In a tote gripper, a motor shaft and two latch shafts lie in a row, 48 mm apart, and each must turn its neighbour the opposite way at equal speed through 14 degrees. One gear design serves all three places, 6,000 pieces a year, with up to 7 Nm. The shafts are 8 mm across with a flat 3 mm from the axis. Measured from a plane 1 mm clear of the bearing block beside the gears, the flat covers 7.5 to 17.5 mm on the latch shafts, and 0 to 17 mm on the motor shaft, which ends at that plane. A floor lies 27 mm below the axes, and tools reach the gears only from above.

Equal speed at 48 mm between shafts asks for a pitch circle of 48 mm: 32 teeth of module 1.5. The tips reach 25.5 mm and clear the floor by 1.5.

A swing of 14 degrees is only 1.2 tooth pitches, so the same few teeth do all the work. They carry 7 Nm / 24 mm = 290 N on an 8 mm face. That is why the gear is of 16MnCr5, hobbed and case hardened, with the bore ground to 8.02 mm afterwards.

An 18 mm hub, 9 mm long, holds an M6 set screw at 12.5 mm, over the middle of the latch shafts' flats and well within the motor shaft's. The screw stands a quarter of a tooth pitch away from a tooth. Neighbouring gears then mesh tooth to gap with all their screws pointing up, where the key reaches them.

That screw alone passes the 7 Nm. By handbook values an M4 set screw grips with about 1.6 kN, which at the shaft's radius of 4 mm holds only 6.4 Nm, and a gear that slips leaves the latch shafts out of step. An M6 grips with about 4 kN and holds 16 Nm. It leaves 1.5 mm of the hub on either side, and its 4 mm point fits the flat, which is 5.3 mm wide. At 6 mm long it ends flush with the hub.

CAD program (FreeCAD, mm):

```python
"""Latch gear."""

import math

import FreeCAD as App
import Part
from FreeCAD import Vector

LATCH_SHAFT_D = 8
GEAR_MODULE = 1.5
GEAR_TEETH = 32
GEAR_FACE = 8
GEAR_HUB_D = 18
GEAR_L = 17
GEAR_BACKLASH = 0.08
GEAR_BORE = LATCH_SHAFT_D + 0.02


def polar(r, angle):
    return Vector(r * math.cos(math.radians(angle)), r * math.sin(math.radians(angle)), 0)


GEAR_SCREW_Z = (GEAR_FACE + GEAR_L) / 2


def gear_outline():
    """Involute teeth of 20 degrees, the first on +x."""
    pitch = GEAR_MODULE * GEAR_TEETH / 2
    base, tip, root = pitch * math.cos(math.radians(20)), pitch + GEAR_MODULE, pitch - 1.25 * GEAR_MODULE

    def unrolled(r):
        return math.degrees(math.tan(math.acos(base / r)) - math.acos(base / r))

    def half(r):
        return 90 / GEAR_TEETH - math.degrees(GEAR_BACKLASH / 2 / pitch) + unrolled(pitch) - unrolled(max(r, base))

    edges = []
    for k in range(GEAR_TEETH):
        a, b = 360 * k / GEAR_TEETH, 360 * (k + 1) / GEAR_TEETH
        edges.append(Part.Arc(*[polar(r, a - half(r)) for r in (base, pitch, tip)]).toShape())
        edges.append(Part.LineSegment(polar(tip, a - half(tip)), polar(tip, a + half(tip))).toShape())
        edges.append(Part.Arc(*[polar(r, a + half(r)) for r in (tip, pitch, base)]).toShape())
        gap = [polar(base, a + half(base)), polar(root, a + half(root)), polar(root, b - half(root)), polar(base, b - half(base))]
        edges.extend(Part.LineSegment(p, q).toShape() for p, q in zip(gap, gap[1:]))
    return Part.Face(Part.Wire(edges))


def make_latch_gear():
    """The set screw stands a quarter of a pitch from the tooth on +y, so that two like gears mesh with their screws up."""
    gear = gear_outline().extrude(Vector(0, 0, GEAR_FACE))
    hub = Part.makeCylinder(GEAR_HUB_D / 2, GEAR_L - GEAR_FACE, Vector(0, 0, GEAR_FACE))
    gear = gear.fuse(hub).removeSplitter()
    gear = gear.cut(Part.makeCylinder(GEAR_BORE / 2, GEAR_L))
    screw = Part.makeCylinder(6 / 2, GEAR_HUB_D, Vector(0, 0, GEAR_SCREW_Z), polar(1, GEAR_SCREW_ANGLE))
    return gear.cut(screw).removeSplitter()


GEAR_SCREW_ANGLE = 90 - 90 / GEAR_TEETH

result = make_latch_gear()
Part.show(result)
```
